This part holds the pan drive of a nose camera and isolates it from the airframe's vibration. Datum: the pan axis, at the part's underside; x runs aft.

- Pan bearings: two 6803 (17 x 26 x 5 mm) with a 0.2 mm shim between. The camera hangs from their inner rings: 210 N downward in a landing.
- Six silicone grommets, made for a 5.5 mm hole in a 4 mm panel, at x -24, y ±21; x 23, y ±26; x 77, y ±26.
- Motor housing: 33 mm in diameter with a 44 mm flange on top and three M2 screws at 19.6 mm radius. Nominal x 77, with ±0.4 mm to tension a belt.
- Two M2.5 posts at x ±22 for the slip ring's bridge.
- A flat bundle of leads passes down near x 41.

Stay within 40 mm each side and 110 mm aft. Quantity 60 a year.

Belt and bearings need both axes parallel, so one milled plate carries them. I use 6061, 4 mm thick as the grommets require.

Round the pan axis stands a boss, 33 mm across and 11 mm high. Its 26.02 mm bore takes both bearings, with the play filled by retaining compound. The stack is 10.2 mm, which leaves a 0.8 mm lip below. The hanging camera pulls the outer rings on to that lip: 210 N over π × 26 × 0.8 = 65 mm² is about 3 MPa in shear.

The motor's seat is a 33.2 mm hole stretched by 0.8 mm along x. The three screw holes are slots of the same travel, so the motor slides to tension the belt and is then clamped.

A window of 24 x 46 mm at x 41 passes the leads and saves weight. The outline follows the six grommets at 5 mm from their centres and narrows aft round the motor's flange, ending at x 100.5.

CAD program (CadQuery, mm):

```python
"""Chassis."""

import math
import cadquery as cq

SIDES = (-1, 1)
CLEAR = {2: 2.3, 2.5: 2.8, 3: 3.4, 4: 4.5}  # clearance holes
RETAINER = 0.02  # play of a bearing's outer ring, filled with retaining compound
PAN_X = 57
ROOF_SCREWS = [(x, side * y) for x, y in ((33, 21), (80, 26), (134, 26)) for side in SIDES]
CUP_D = 33
CUP_FLANGE_D = 44
CUP_SCREW_R = 19.6
PAN_BEARING = (17, 26, 5, 19.9)
PAN_SHIM = 0.2
CHASSIS_PLATE = 4
CHASSIS_BOSS_D = 33
CHASSIS_HIGH = 11
CHASSIS_LIP_D = 23.5
CHASSIS_LIP = CHASSIS_HIGH - 2 * PAN_BEARING[2] - PAN_SHIM
GROMMET_WAIST = 5.5
BRIDGE_POST_X = 22
TEETH = 48
BELT_LONG = 250
BELT_TAKE_UP = 0.8
BELT_CENTRES = (BELT_LONG - 2 * TEETH) / 2


def ring(radius, count, start=0):
    return [(radius * math.cos(a), radius * math.sin(a)) for a in (math.radians(start + 360 * k / count) for k in range(count))]


def chassis_plate():
    """In coordinates about the pan axis."""
    posts = [(x - PAN_X, y) for x, y in ROOF_SCREWS]
    (x0, y0), (x1, y1), (x2, y2) = posts[1::2]
    edge, end = 5, BELT_CENTRES + CUP_FLANGE_D / 2 + 1.5
    outline = [(x0 - edge, -y0 - edge), (x1, -y1 - edge), (x2 + edge, -y2 - edge), (end, -11), (end, 11), (x2 + edge, y2 + edge), (x1, y1 + edge), (x0 - edge, y0 + edge)]
    return cq.Workplane("XY").polyline(outline).close().extrude(CHASSIS_PLATE).edges("|Z").fillet(edge)


CHASSIS_WINDOW_X, CHASSIS_WINDOW = 41, (24, 46)
CUP_SCREWS, CUP_SEAT_D = ring(CUP_SCREW_R, 3), CUP_D + 0.2

chassis = (
    chassis_plate()
    .union(cq.Workplane("XY").circle(CHASSIS_BOSS_D / 2).extrude(CHASSIS_HIGH))
    # seat of two 6803 bearings
    .faces(">Z")
    .workplane(origin=(0, 0, CHASSIS_HIGH))
    .cboreHole(CHASSIS_LIP_D, PAN_BEARING[1] + RETAINER, CHASSIS_HIGH - CHASSIS_LIP)
    .faces(">Z")
    .edges(cq.selectors.RadiusNthSelector(0))
    .chamfer(0.4)
)

window = (
    cq.Workplane("XY")
    .center(CHASSIS_WINDOW_X, 0)
    .rect(*CHASSIS_WINDOW)
    .extrude(CHASSIS_PLATE)
    .edges("|Z")
    .fillet(6)
)
# the motor slides in these to tension the belt
motor_slots = (
    cq.Workplane("XY")
    .center(BELT_CENTRES, 0)
    .slot2D(BELT_TAKE_UP + CUP_SEAT_D, CUP_SEAT_D)
    .pushPoints(CUP_SCREWS)
    .slot2D(BELT_TAKE_UP + CLEAR[2], CLEAR[2])
    .extrude(CHASSIS_PLATE)
)
post_holes = (
    cq.Workplane("XY")
    .pushPoints([(x - PAN_X, y) for x, y in ROOF_SCREWS])
    .circle(GROMMET_WAIST / 2)
    .pushPoints([(side * BRIDGE_POST_X, 0) for side in SIDES])
    .circle(1.25)
    .extrude(CHASSIS_PLATE)
)

result = chassis.cut(window).cut(motor_slots).cut(post_holes)
```
